- Carries the inner ends of two nested return springs, and keeps them on the actuator's end cap when the cap is taken off.
- Springs: outer 45 mm outside, 36 mm inside; inner 32 mm outside, 25.6 mm inside. Together 618 N at 53 mm long and 963 N at 36.5 mm.
- Piston: flat pocket floor, 47.5 mm across, pushes the holder 16.5 mm toward the cap.
- Cap: a central post, 8 mm at its tip and 9.1 mm where the holder gets to. With the valve shut, the tip is 23.5 mm from the pocket floor, toward the cap.
- On the tip: a washer 16 mm across and 1.2 mm thick, under a screw head 4 mm high. It must catch the holder after 2 mm, against about 580 N.
- Damp air, outdoors. Two per actuator: 6,000 yearly.

A hat shape does both jobs: the brim carries the springs and the crown hooks over the post. At 6,000 a year I deep draw it from 1.5 mm DC01 steel and zinc plate it against the damp.

The brim is 45.5 mm across, under both springs and free in the 47.5 mm pocket. It lies flat on the piston, so the 963 N passes straight through. The crown is 23 mm outside, inside the inner spring, and 20 mm inside, which clears the washer.

Its height of 27 mm puts the inside of the top 25.5 mm from the pocket floor. The post's tip is at 23.5 mm, so the holder meets the washer after 2 mm. A 10 mm hole slides over the post's thickest part in reach, yet is well covered by the 16 mm washer. The blank is about 64 mm across, 3 times the crown's mean 21.5 mm, and one draw manages about 2 at most before the steel tears. So the crown is drawn in four steps, to about 35, 28, 24 and 21.5 mm, over corners of about 6 mm. A last strike tightens these to the 2 mm inside the top and 1.5 mm outside the foot that the model has, and then the hole is pierced and the brim trimmed.

The model, in OpenSCAD:

```openscad
// Spring holder.

$fn = 96;

// keeps the springs on the end cap
HOLDER_T = 1.5;
HOLDER_D = 45.5;
HOLDER_CUP = 23;
HOLDER_H = 27;
HOLDER_HOLE = 10;

outside = HOLDER_CUP / 2;
inside = outside - HOLDER_T;
under = HOLDER_H - HOLDER_T;

// centres of the bends at the top of the cup and at its flange
top_r = inside - 2;
top_z = under - 2;
foot_r = inside + 2 * HOLDER_T;
foot_z = 2 * HOLDER_T;

function arc(x, y, r, start, end, steps = $fn / 4) = [
    for (i = [0 : steps])
        let (a = start + (end - start) * i / steps)
            [x + r * cos(a), y + r * sin(a)]
];

rotate_extrude()
    polygon(concat(
        [[HOLDER_HOLE / 2, under]],
        arc(top_r, top_z, inside - top_r, 90, 0),
        arc(foot_r, foot_z, foot_r - inside, 180, 270),
        [[HOLDER_D / 2, 0], [HOLDER_D / 2, HOLDER_T]],
        arc(foot_r, foot_z, foot_r - outside, 270, 180),
        arc(top_r, top_z, outside - top_r, 0, 90),
        [[HOLDER_HOLE / 2, HOLDER_H]]
    ));
```
